Inside the root of a drone's folding arm, this piece turns with the arm, slides along the hinge axis and snaps the arm to its open or folded stop. With z = 0 at the arm's underside, it runs in a 7.8 mm bore that has two opposite splines, 2.4 mm wide at the top and 2.27 mm at their lower end at z 1.8, inward to 2.95 mm radius, and on a 3 mm pin; a spring 5.4 mm across presses it down from a roof at z 8.9, and needs 6.7 mm of length when folded. Below, a fixed cam with a 6.5 mm cup, its rim at z 1.3 and its floor at z -0.7, carries two opposite lobes 1 mm high with 38° crests and 32° ramps; the arm turns 114° or 121° from a folded position 59° off crest to crest, in which the splines stand 31° off the fixed crests the other way, under 48 to 78 N, greased, and 120,000 are needed a year.

Steel on steel under 78 N, with lobes, grooves and a cup in a piece under 8 mm across, points to metal injection moulding in 420 stainless.

The nose is 6.3 mm across, enters the fixed cup and carries the same two lobes facing down. Cleared inside 4.2 mm, they touch at a mean radius of 2.6 mm, where 1 mm of rise over 32° makes a ramp of about 34°. At the least spring force the ramps give 48 x 2.6 x tan 34° = 0.08 N·m before friction.

Above the nose the body widens to 7.56 mm and runs from z 1.8 to 5.6, which guides it in the bore and clears the fixed rim by 0.5 mm when folded. The spring stands in a 5.6 mm pocket with its floor at z 2.2, which gives it the 6.7 mm.

Two grooves, 2.38 mm wide at their narrow end, run on the splines, 59 + 31 = 90° from the lobes. They lie opposite each other, as the lobes do, so it can't go in wrong.

CAD program (CadQuery, mm):

```python
"""Sliding cam."""

from math import cos, radians, sin, tan
import cadquery as cq

PIN_D = 3
SOCKET_D = 7.8
CAM_SEAT_Z = -1.7
CAM_FLOOR_Z = -0.7
CAM_CUP_D = 6.5
CAM_RISE, CAM_CREST, CAM_RAMP, CAM_PHASE, CAM_LOBE_BORE = 1.0, 38, 32, 59, 4.2
CAM_LIFT = CAM_RISE * (CAM_CREST + CAM_RAMP - CAM_PHASE) / CAM_RAMP  # of the sliding cam, with the arm folded
SLIDER_FACE_Z, SLIDER_FOOT, SLIDER_Z, SLIDER_TOP = CAM_FLOOR_Z + CAM_RISE + CAM_LIFT, 1.8, 2.2, 5.6
SPLINE_R, SPLINE_WIDE = 2.95, 2.4
SPRING_D = 5.4
EDGE = 0.2


def slope(angle):
    return tan(radians(angle))


def polar(r, angle):
    return r * cos(radians(angle)), r * sin(radians(angle))


def cam_lobes():
    """Two lobes on z = 0, with ramps of 34 degrees at their working radius of 2.6. A pair of them, greased and pressed together with 48 N or more,
    pulls an arm through the last 17 degrees or more to its open or its folded stop."""

    def rib(angle, z):
        points = [(*polar(r, angle), h) for r, h in ((1, -0.4), (4, -0.4), (4, z), (1, z))]
        return cq.Wire.makePolygon(points, close=True)

    ramp = [(CAM_CREST / 2 + CAM_RAMP * k / 4, CAM_RISE * (1 - k / 4)) for k in range(5)]
    ribs = [rib(-a, z) for a, z in ramp[::-1]] + [rib(a, z) for a, z in ramp]
    lobe = cq.Workplane(obj=cq.Solid.makeLoft(ribs, True))
    return lobe.union(lobe.rotate((0, 0, 0), (0, 0, 1), 180))


def groove(y, end):
    """A spline groove at y, widening by half a degree from the slider's foot to the end."""
    wide, deep = SPLINE_WIDE - 0.02, 2
    more = 2 * abs(end - SLIDER_FOOT) * slope(0.5)
    return (
        cq.Workplane("XY", origin=(0, y, SLIDER_FOOT))
        .rect(wide, deep)
        .workplane(offset=end - SLIDER_FOOT)
        .rect(wide + more, deep + more)
        .loft(ruled=True)
    )


def make_sliding_cam():
    """Its nose carries the lobes, and its cup holds the spring. Two grooves run on the arm's splines, and either way round is right.."""
    r, nose, seat = SOCKET_D / 2 - 0.12, CAM_CUP_D / 2 - 0.1, SPRING_D / 2 + 0.1
    high = SLIDER_TOP - CAM_SEAT_Z
    base = cq.Workplane("XY", origin=(0, 0, CAM_SEAT_Z))

    ring = base.circle(nose).circle(CAM_LOBE_BORE / 2).extrude(high)
    lobes = cam_lobes().rotate((0, 0, 0), (1, 0, 0), 180).translate((0, 0, SLIDER_FACE_Z)).intersect(ring)

    body = (
        cq.Workplane("XZ")
        .polyline([
            (0, SLIDER_FACE_Z), (nose, SLIDER_FACE_Z), (nose, SLIDER_FOOT), (r, SLIDER_FOOT),
            (r - 0.04, SLIDER_TOP - EDGE), (r - 0.04 - EDGE, SLIDER_TOP),
            (seat + 0.04, SLIDER_TOP), (seat, SLIDER_Z), (0, SLIDER_Z),
        ])
        .close()
        .revolve(360, (0, 0, 0), (0, 1, 0))
    )

    cam = lobes.union(body)
    for y in (SPLINE_R + 0.5, -SPLINE_R - 0.5):
        for end in (SLIDER_TOP, CAM_FLOOR_Z):
            cam = cam.cut(groove(y, end))
    return cam.cut(base.circle((PIN_D + 0.06) / 2).extrude(high))


result = make_sliding_cam()
```
